This pin hangs a gas cylinder's clevis on a robot's arm: the clevis is 68 mm wide over two 18 mm cheeks with Ø30 holes, and between them sits a spherical bearing's inner ring of 30 mm bore and 32 mm width. The cylinder pulls with up to 35 kN and swings as the arm moves, and that motion must happen in the bearing and not on the pin; on one side a fixed wall stands about 19 mm from the clevis, though the way is free with the arm level, dust and coolant reach the joint, the pin has to come out for service, and the yearly need is 150.

To keep the motion in the bearing, the clevis must grip the inner ring. The pin therefore works as a clamp bolt. A head of Ø38 bears on one cheek, and an M12 thread in the other end takes a screw with a large washer. The shank is 67 mm long, 1 mm less than the clevis, so the washer pulls the cheeks onto the ring before it can reach the pin.

The head is only 4 mm high and goes on the side of the fixed wall, where space is short.

With the cheeks' centres 50 mm apart, bending is at most 35,000 × 50/4/2650 = 165 MPa. That calls for a strong steel, 42CrMo4, and the tapped hole stops short of the middle, where the bending peaks.

The shank is turned, induction-hardened and ground to Ø29.98, so it slides in by hand and isn't scored. Blackening slows rust.

A grinding wheel can't reach into a square corner, and the rounding that it leaves would hold the head off the cheek, because the shank has only 0.01 mm of room all round in the Ø30 hole. So the shank has a relief groove under the head, 2 mm wide and 0.3 mm deep. The turning tool may round the groove's corner by up to 0.2 mm, which stays below the shank's surface. Bending hardly reaches the groove, so close to the pin's end.

The part in build123d (millimetres):

```python
"""Balancer pin."""

import math
from dataclasses import dataclass
from build123d import *

STOCK = 4  # machining allowance on cast faces
LEAD = 1  # lead-in chamfers
THREADS = {3: (0.5, 3.4, 5.5, 6.5, 2.5), 4: (0.7, 4.5, 7, 8, 3), 6: (1, 6.6, 10, 11, 5), 8: (1.25, 9, 13, 15, 6), 10: (1.5, 11, 16, 18, 8),
           12: (1.75, 13.5, 18, 20, 10), 16: (2, 17.5, 24, 26, 14), 20: (2.5, 22, 30, 34, 17)}
TAP_DRILLS = {3: 2.5, 4: 3.3, 6: 5, 8: 6.8, 10: 8.5, 12: 10.2, 16: 14, 20: 17.5}
SCREW_LENGTHS = (6, 8, 10, 12, 16, 20, 25, 30, 35, 40, 45, 50, 55, 60, 65, 70, 80, 90, 100, 110, 120, 130, 140, 150, 160)
HARD_DOWEL, HARD_DOWEL_FIT = (20, 45), (0.01, -0.03)  # hardened dowel, ISO 8734: diameter and length, then by how much pin and hole differ from that diameter; this part has none
FLIP = Rot(180, 0, 0)


def near(y, x=0, z=0):
    """A face that looks toward -y; its z points out of the metal."""
    return Location(Plane((x, y, z), (1, 0, 0), (0, -1, 0)))


def under(z, x=0, y=0):
    return Pos(x, y, z) * FLIP


def polar(radius, angle, u=0, v=0):
    return u + radius * math.cos(math.radians(angle)), v + radius * math.sin(math.radians(angle))


def ring_of(count, radius, start=0, without=()):
    return tuple(polar(radius, start + 360 * k / count) for k in range(count) if k not in without)


CENTRE = ((0, 0),)


@dataclass
class Seat:
    """A round milled face or bore, depth below the face at. spigot: (diameter, height) left standing in its middle;
    ground: the bore is finished to H6, or the spigot to g6; keep: the diameter inside which a ring-shaped face stays as cast."""
    name: str
    at: Location
    d: float
    depth: float = 0
    lead: float = 0
    over: float = 10
    spigot: tuple = None
    points: tuple = CENTRE
    ground: bool = False
    keep: float = 0

    def solids(self):
        r = self.d / 2
        if self.spigot:
            s, h = self.spigot[0] / 2, self.spigot[1]
            profile = [(s, 0), (r, 0), (r, h + self.over), (s - LEAD, h + self.over), (s - LEAD, h), (s, h - LEAD)]
        elif self.lead:
            profile = [(0, -self.depth), (r, -self.depth), (r, -self.lead), (r + self.lead, 0), (r + self.lead, 0.5), (0, 0.5)]
        else:
            profile = [(self.keep / 2, -self.depth), (r, -self.depth), (r, self.over), (self.keep / 2, self.over)]
        return [spun(profile, self.at * Pos(*p)) for p in self.points]


@dataclass
class Holes:
    """Drilled holes; tap: (diameter, pitch, depth); ream: finished to d; sink: diameter of a 90 degree countersink."""
    name: str
    at: Location
    points: tuple
    d: float
    depth: float
    tap: tuple = None
    ream: bool = False
    sink: float = 0

    @property
    def drill(self):
        return round(self.d, 1) - self.ream * (0.2 if self.d <= 13 else 0.5)

    def solids(self):
        r, tip = self.d / 2, self.drill / 2
        wall = [(r, 3)]
        if self.tap:
            wall = [(self.tap[0] / 2, 3), (self.tap[0] / 2, -self.tap[2]), (r, -self.tap[2])]
        if self.sink:
            wall = [(self.sink / 2, 0.2), (self.sink / 2, 0), (r, r - self.sink / 2)]
        floor = [(r, -self.depth)] if self.ream else []
        hole = spun([(0, wall[0][1]), *wall, *floor, (tip, -self.depth), (0, -self.depth - 0.6 * tip)])
        return [self.at * Pos(*p) * hole for p in self.points]

    def threads(self):
        ends = [[list((self.at * Pos(*p, z)).position) for z in (0, -self.tap[2])] for p in self.points] if self.tap else []
        return [{"male": False, "d": self.tap[0], "pitch": self.tap[1], "from": a, "to": b} for a, b in ends]


def tapped(name, at, points, size, depth):
    pitch = THREADS[size][0]
    return Holes(name, at, points, TAP_DRILLS[size], math.ceil(depth + 2.5 * pitch), (size, pitch, depth))


@dataclass
class Bolting:
    """Screws that clamp a piece of that thickness onto a face; pins: where its dowels stand; deeper: for threads that run through; engaged: least length in the thread, in diameters."""
    size: int
    points: tuple
    thick: float
    sunk: float = 0
    kind: str = "ISO4762"
    dowel: int = 0
    pins: tuple = ()
    deeper: float = 0
    engaged: float = 1.4

    @property
    def grip(self):
        return self.thick - self.sunk

    @property
    def length(self):
        return next(v for v in SCREW_LENGTHS if v >= self.grip + self.engaged * self.size)

    @property
    def depth(self):
        return math.ceil(self.length - self.grip + 2 * THREADS[self.size][0] + self.deeper)

    def dowel_holes(self, at):
        tight = HARD_DOWEL_FIT[1] if self.dowel == HARD_DOWEL[0] else 0
        return [Holes("dowel holes", at, self.pins, self.dowel + tight, self.dowel + 5, ream=True, sink=self.dowel + 1)] if self.dowel else []

    def threaded(self, at):
        return [tapped(f"M{self.size} threads", at, self.points, self.size, self.depth), *self.dowel_holes(at)]

    def clear(self, at, spot=False):
        _, hole, _, bore, _ = THREADS[self.size]
        heads = [Seat(f"M{self.size} head seats", at * Pos(0, 0, self.thick), bore, self.sunk, over=20 if spot else 1, points=self.points)] if spot or self.sunk else []
        sink = 2.24 * self.size * (self.kind == "ISO10642")
        reamed = self.thick + STOCK if len(self.pins) > 1 else self.dowel + 5  # the holes of a pair run through, to be reamed with the piece below
        return [*heads, Holes(f"M{self.size} clearance", at * Pos(0, 0, self.grip), self.points, hole, self.grip + 0.5, sink=sink),
                *[Holes("dowel hole", at * Pos(*p) * FLIP, CENTRE, self.dowel, reamed, ream=True, sink=self.dowel + 1) for p in self.pins]]


@dataclass(eq=False)
class Servo:
    """An AC servo motor with brake and absolute encoder: its face on z = 0, its shaft toward -z."""
    name: str
    sold_as: str
    kg: float
    frame: float
    length: float
    pilot: float
    bolts: Bolting
    shaft: float
    shoulder: float
    reach: float
    key: tuple  # DIN 6885 A: width, height, length, depth in the shaft, depth in the hub
    washer: tuple  # ISO 7094: thread, outside, thickness
    sockets: tuple  # power and encoder: thread, x, distance from the axis, z

    @property
    def end_screw(self):
        return Bolting(self.washer[0], CENTRE, self.washer[2] + 1)

    def socket(self, k):
        _, x, y, z = self.sockets[k]
        return near(-y, x, z)


def chamfered(corners, size=LEAD):
    """A turned profile (radius, z) with its square outer edges broken."""
    points = [Vector(*c) for c in corners]
    hand = sum(p.cross(q).Z for p, q in zip(points, points[1:] + points[:1]))
    out = []
    for a, p, b in zip(points[-1:] + points[:-1], points, points[1:] + points[:1]):
        come, go = p - a, b - p
        if p.X > 0 and come.cross(go).Z * hand > 0 and abs(come.dot(go)) < 1e-9 and min(come.length, go.length) > 2.5 * size:
            out += [p - come.normalized() * size, p + go.normalized() * size]
        else:
            out.append(p)
    return [(round(p.X, 4), round(p.Y, 4)) for p in out]


ARM_MOTOR = Servo("Arm motor", "AC servo motor 200 frame, 400 V 8 kW, 51 N m at 1500 rpm (130 N m and 3400 rpm at most), with 24 V spring brake 80 N m and absolute encoder", 46, 200, 396, 180,
                  Bolting(12, ring_of(4, 107.5, 45), 20), 35, 22, 79, (10, 8, 50, 5, 3.3), (12, 44, 4), ((40, -24, 118, 272), (17, 0, 100, 366)))
LUG_BEARING = (30, 55, 32, 20, 47)
CLEVIS_WIDTH = 68
LUG_PIN, LUG_PIN_HEAD = (LUG_BEARING[0] - 0.02, CLEVIS_WIDTH - 1), (38, 4)  # its end screw clamps the clevis onto the inner ring
LUG_PIN_RELIEF = (2, 0.3)  # width and depth of the groove under the head, where the grinding wheel runs out; its corner is rounded 0.2 at most
BALANCER_PIN = chamfered([(0, -LUG_PIN[1]), (LUG_PIN[0] / 2, -LUG_PIN[1]), (LUG_PIN[0] / 2, -LUG_PIN_RELIEF[0]), (LUG_PIN[0] / 2 - LUG_PIN_RELIEF[1], -LUG_PIN_RELIEF[0]),
                          (LUG_PIN[0] / 2 - LUG_PIN_RELIEF[1], 0), (LUG_PIN_HEAD[0] / 2, 0), (LUG_PIN_HEAD[0] / 2, LUG_PIN_HEAD[1]), (0, LUG_PIN_HEAD[1])])


def outline(corners, inset=0.0, radius=0):
    """A face bounded by straight lines and tangent arcs, drawn in by inset."""
    nodes = [(Vector(c[0], c[1]), c[2] if len(c) > 2 else radius, len(c) > 3) for c in corners]
    pairs = list(zip(nodes, nodes[1:] + nodes[:1]))
    hand = -1 if sum(a[0].cross(b[0]).Z for a, b in pairs) < -1e-6 else 1
    normals = []
    for (p, rp, round_p), (q, rq, round_q) in pairs:
        tilt = math.degrees(math.asin((rp * round_p - rq * round_q) / (q - p).length))
        normals.append((q - p).normalized().rotate(Axis.Z, hand * (tilt - 90)))
    arcs = []
    for k, (p, r, is_round) in enumerate(nodes):
        before, after = normals[k - 1], normals[k]
        bend = hand * math.degrees(math.atan2(before.cross(after).Z, before.dot(after)))
        bend = bend % 360 if is_round else bend
        middle, r = before.rotate(Axis.Z, hand * bend / 2), math.copysign(r, bend)
        if r == 0:
            arcs.append([p - middle * (inset / middle.dot(before))])
        else:
            centre = p if is_round else p - middle * (r / middle.dot(before))
            arcs.append([centre + n * (r - inset) for n in (before, middle, after)])
    edges = []
    for arc, following in zip(arcs, arcs[1:] + arcs[:1]):
        edges += [Edge.make_three_point_arc(*arc)] if len(arc) > 1 else []
        edges.append(Edge.make_line(arc[-1], following[0]))
    return Face(Wire(edges))


def spun(profile, at=Location()):
    """A profile (radius, height) turned about the z of a face."""
    return at * Solid.revolve(Plane.XZ * outline(profile), 360, Axis.Z)


def machined(blank, features):
    with BuildPart() as piece:
        add(blank)
        if features:
            add([solid for feature in features for solid in feature.solids()], mode=Mode.SUBTRACT, clean=False)
    return piece.part


BALANCER_PIN_CUTS = ARM_MOTOR.end_screw.threaded(under(-LUG_PIN[1]))


def spot(at, x=0, y=0, z=0):
    return [round(v, 3) for v in (at * Pos(x, y, z)).position]


profile = BALANCER_PIN
features = BALANCER_PIN_CUTS

with BuildPart() as blank:
    with BuildSketch(Plane.XZ):
        add(outline(profile))
    revolve(axis=Axis.Z)

result = machined(blank.part, features)
```
